Seven pivots in a palletizing robot's linkage end alike: a 25 mm pin with bearings on it and a pressed-on cap over the top. Something must hold the inner bearing rings on the pin.

- The pin's end lies 0.5 mm below the face of the last inner ring and has an M8 thread.
- The inner rings have a 25 mm bore and are 30 to 33.6 mm across, depending on the bearing. Outside them a rubber seal lies 0.3 mm below the face and must not be rubbed.
- An M8 countersunk screw, head 17.9 mm across, does the clamping.
- The cap turns with the outer ring. Its inside is at least 38 mm across and stands 6.5 mm above the ring's face; nothing may touch it.
- One size for all seven, 420 a year.

The cap leaves 6.5 mm of height, so the screw's head has to disappear into the washer. A countersink for M8 takes about 4.5 mm. With 1.5 mm of straight bore under it, the washer comes to 6 mm, and the turning cap clears it by 0.5 mm.

The outside is 31 mm. That covers the whole face of the smallest inner ring and passes its edge by only 0.5 mm, where the seal lies 0.3 mm lower and is not touched. On the larger rings it stays within the ring, so one size serves every pivot.

The underside is flat: it bridges the 0.5 mm gap over the pin's end and puts all the clamping force on the ring. C45 is strong enough for that and turns well. Each washer comes off the bar with its bore, countersink and a small chamfer on the upper rim.

CAD program (CadQuery, mm):

```python
"""End washer."""

import cadquery as cq

LEAD_IN = 0.5
METRIC = {3: (0.5, 3.4, 5.5, 2.5), 4: (0.7, 4.5, 7, 3), 5: (0.8, 5.5, 8.5, 4), 6: (1, 6.6, 10, 5), 8: (1.25, 9, 13, 6), 10: (1.5, 11, 16, 8), 12: (1.75, 13.5, 18, 10)}
SUNK_HEAD = 2.24 * 8  # ISO 10642 M8
END_WASHER_D = 31
END_WASHER_T = 6


def clear(size):
    return METRIC[size][1]


def end_washer_section():
    rim, bore = END_WASHER_D / 2, clear(8) / 2
    return [(bore, 0), (rim, 0), (rim, END_WASHER_T - LEAD_IN), (rim - LEAD_IN, END_WASHER_T), (SUNK_HEAD / 2, END_WASHER_T), (bore, END_WASHER_T - SUNK_HEAD / 2 + bore)]


section = end_washer_section()

result = cq.Workplane("XZ").polyline(section).close().revolve(360, (0, 0), (0, 1))
```
